- One link of an endless track for a small indoor robot; 46 make a loop.
- Datum: the link's own hinge axis, and the track's inner edge for distances across. Track width 45 mm.
- Next hinge: 7.65 mm away when pulled.
- Hinge pin: steel, 1.2 mm, pushed in from the inner edge, 43.8 mm long under a 2 mm head, its last 0.8 mm tapering to a 0.6 mm point. A knurl 1.30 mm over its crests, from 0.4 to 2.4 mm under the head, must hold in this link while the previous link turns freely.
- Sprocket: two tooth rims, at 11.3 to 13.7 and 40.3 to 42.9 mm across, with seats of 1.75 mm radius for the hinges.
- Idler: 46 mm in diameter, treads at 15 to 24 and 40.2 to 44.2 mm. The link must not wander off it.
- Bends 18° at each hinge on the wheels; pull 3.3 N.
- Must grip floor and carpet.
- 460,000 a year.

At 460,000 a year the link has to leave its mould complete. Acetal is chosen because it wears well against the steel pin.

Five knuckles of 3.2 mm and four tongues interleave with 0.3 mm gaps. The first knuckle is bored 1.26 mm and grips the knurl. The other knuckles have 1.3 mm and the tongues 1.4 mm. Those looser bores are offset by half their play, so a pulled track keeps the 7.65 mm pitch.

Only the bores at the two edges are closed and need side slides. The middle ones are open toward the wheels, and the mould's core forms them.

A 3.4 mm window admits the inner teeth, and a round boss outboard meets the outer ones. Two horns, 5.5 mm high, run between the idler's treads. A cross rib reaches 3.8 mm below the hinge line for grip. The boss joins the 1.6 mm web over only 1.5 mm, which is the weak place.

The model, in build123d:

```python
"""Track link. Its own pin lies on the x axis, the next link's pin one pitch along y."""

from build123d import *

PITCH = 7.65                        # from pin to pin in the pulled track, the hinges' play included; the sprocket has the same
TRACK_W = 45
KNUCKLE_R = 1.6
RIB_H, RIB_ROOT, RIB_TOP, RIB_END = 3.8, 2.6, 2.2, 4
RIB_NOTCHES, NOTCH_DEPTH = [(9.5, 12), (19.5, 22.5), (30.5, 33.5)], 0.5
HINGE_GAP = 0.3
BRIDGE_Z = KNUCKLE_R + 0.2          # underside of the rib over the previous link's tongues
KNUCKLES = [(1, 3.6), (8.7, 15.3), (19.6, 24.2), (30.3, 34.2), (38.4, TRACK_W)]
TONGUES = [(a[1] + HINGE_GAP, b[0] - HINGE_GAP) for a, b in zip(KNUCKLES, KNUCKLES[1:])]
TONGUE_ROOTS = [(3.9, 10), (14.2, 20.2), (23.4, 30.6), (33.3, 39.9)]
TONGUE_RIM, TONGUE_RIM_LOW = 0.9, 0.6
WEB_FROM, WEB_TO = KNUCKLE_R + HINGE_GAP, PITCH - KNUCKLE_R - HINGE_GAP
TOOTH_WINDOW = (10.6, 14)
HORN_X, HORN_H, HORN_ROOT, HORN_TIP = (25.5, 37.5), 5.5, (2.2, 3), (1.5, 2.1)
PIN_D = 1.2
PIN_TIGHT, PIN_SNUG, PIN_FREE = 1.26, 1.3, 1.4  # bores: the knuckle under the head, the other knuckles, the tongues
KNUCKLE_BORES = [(KNUCKLES[0], 0, PIN_TIGHT)] + [(span, (PIN_SNUG - PIN_D) / 2, PIN_SNUG) for span in KNUCKLES[1:]]
TONGUE_BORES = [(span, PITCH - (PIN_FREE - PIN_D) / 2, PIN_FREE) for span in TONGUES]
LEAD_IN = 0.3


def at_z(z):
    return Plane.XY.offset(z)


def at_x(x):
    return Plane.YZ.offset(x)


def link_rib():
    """The cross rib, crowned about the pin, bridging the previous link's tongues."""
    start = KNUCKLES[0][0]
    with BuildPart() as rib:
        with BuildSketch(at_x(start)):
            Polygon((-RIB_ROOT / 2, 0), (-RIB_TOP / 2, -RIB_H), (RIB_TOP / 2, -RIB_H), (RIB_ROOT / 2, 0), align=None)
            Circle(RIB_H, mode=Mode.INTERSECT)
        extrude(amount=TRACK_W - start)
        with BuildSketch(Plane.XZ):
            with BuildLine():
                Polyline((start, -1), (start, 0), (TRACK_W, 0), (TRACK_W, -1))
                RadiusArc((TRACK_W, -1), (TRACK_W - RIB_END, -RIB_H - 0.1), RIB_END + 0.5)
                Line((TRACK_W - RIB_END, -RIB_H - 0.1), (start + RIB_END, -RIB_H - 0.1))
                RadiusArc((start + RIB_END, -RIB_H - 0.1), (start, -1), RIB_END + 0.5)
            make_face()
            for a, b in RIB_NOTCHES:
                with Locations(((a + b) / 2, -RIB_H)):
                    Rectangle(b - a, 2 * NOTCH_DEPTH, mode=Mode.SUBTRACT)
            for a, b in TONGUES:
                with Locations(((a + b) / 2, 0)):
                    Rectangle(b - a + 2 * HINGE_GAP, 2 * BRIDGE_Z, mode=Mode.SUBTRACT)
        extrude(amount=RIB_ROOT, both=True, mode=Mode.INTERSECT)
    return rib.part


def link_rims():
    """The raised edges of the tongues, which rise toward the hinge."""
    with BuildPart() as rims:
        with BuildSketch():
            for (a, b), (root_a, root_b) in zip(TONGUES, TONGUE_ROOTS):
                Polygon((root_a, WEB_FROM), (root_b, WEB_FROM), (b, WEB_TO), (b, PITCH), (a, PITCH), (a, WEB_TO), align=None)
                Polygon((root_a + TONGUE_RIM, WEB_FROM), (root_b - TONGUE_RIM, WEB_FROM), (b - TONGUE_RIM, WEB_TO),
                        (a + TONGUE_RIM, WEB_TO), align=None, mode=Mode.SUBTRACT)
        extrude(amount=-KNUCKLE_R)
        with BuildSketch(Plane.YZ):
            Polygon((WEB_FROM, 0), (WEB_FROM, -TONGUE_RIM_LOW), (WEB_TO, -KNUCKLE_R), (PITCH, -KNUCKLE_R), (PITCH, 0), align=None)
        extrude(amount=TRACK_W, mode=Mode.INTERSECT)
    return rims.part


def link_horn():
    with BuildPart() as horn:
        with BuildSketch():
            Rectangle(*HORN_ROOT)
        with BuildSketch(at_z(HORN_H)):
            Rectangle(*HORN_TIP)
        loft(ruled=True)
        fillet(horn.edges().group_by(Axis.Z)[-1].filter_by(Axis.X), 0.9)
    return horn.part


def link_bore(span, y, diameter, slot=False, lead_in=True):
    """The room for a pin in one knuckle or tongue. The pin comes from the inner edge; a slot is open toward the wheels."""
    start, end = span
    with BuildPart() as bore:
        for width, length, taper in [(diameter, end - start, 0)] + [(diameter + 2 * LEAD_IN, LEAD_IN, 45)] * lead_in:
            with BuildSketch(at_x(start)), Locations((y, 0)):
                Circle(width / 2)
                if slot:
                    Rectangle(width, KNUCKLE_R + LEAD_IN, align=(Align.CENTER, Align.MIN))
            extrude(amount=length, taper=taper)
    return bore.part


with BuildPart() as link:
    with BuildSketch():
        Polygon((0, WEB_FROM), (TONGUE_ROOTS[-1][1], WEB_FROM), (TONGUE_ROOTS[-1][1], WEB_TO), (0, WEB_TO), align=None)
        with Locations((sum(TOOTH_WINDOW) / 2, PITCH / 2)):
            Rectangle(TOOTH_WINDOW[1] - TOOTH_WINDOW[0], PITCH, mode=Mode.SUBTRACT)
        for a, b in TONGUES:
            with Locations((a, WEB_TO)):
                Rectangle(b - a, PITCH - WEB_TO, align=Align.MIN)
        for a, b in KNUCKLES:
            with Locations((a, 0)):
                Rectangle(min(b, TONGUE_ROOTS[-1][1]) - a, WEB_FROM, align=Align.MIN)
        with Locations((sum(TOOTH_WINDOW) / 2, 0)):
            Rectangle(TOOTH_WINDOW[1] - TOOTH_WINDOW[0], PITCH, mode=Mode.SUBTRACT)
    extrude(amount=KNUCKLE_R)
    for y, spans in ((0, KNUCKLES), (PITCH, TONGUES)):
        for a, b in spans:
            with BuildSketch(at_x(a)), Locations((y, 0)):
                Circle(KNUCKLE_R)
            extrude(amount=b - a)
    add(link_rib())
    add(link_rims())
    with Locations(*[(x, PITCH / 2, KNUCKLE_R) for x in HORN_X]):
        add(link_horn())
    # The knuckles at the edges are bored; those between are open toward the wheels
    # The last two bores face away from their core pins and have no lead-in; the pin's point finds them
    for first, *middle, last in (KNUCKLE_BORES, TONGUE_BORES):
        add([link_bore(*first), *[link_bore(*bore, slot=True) for bore in middle], link_bore(*last, lead_in=False)], mode=Mode.SUBTRACT)

result = link.part
```
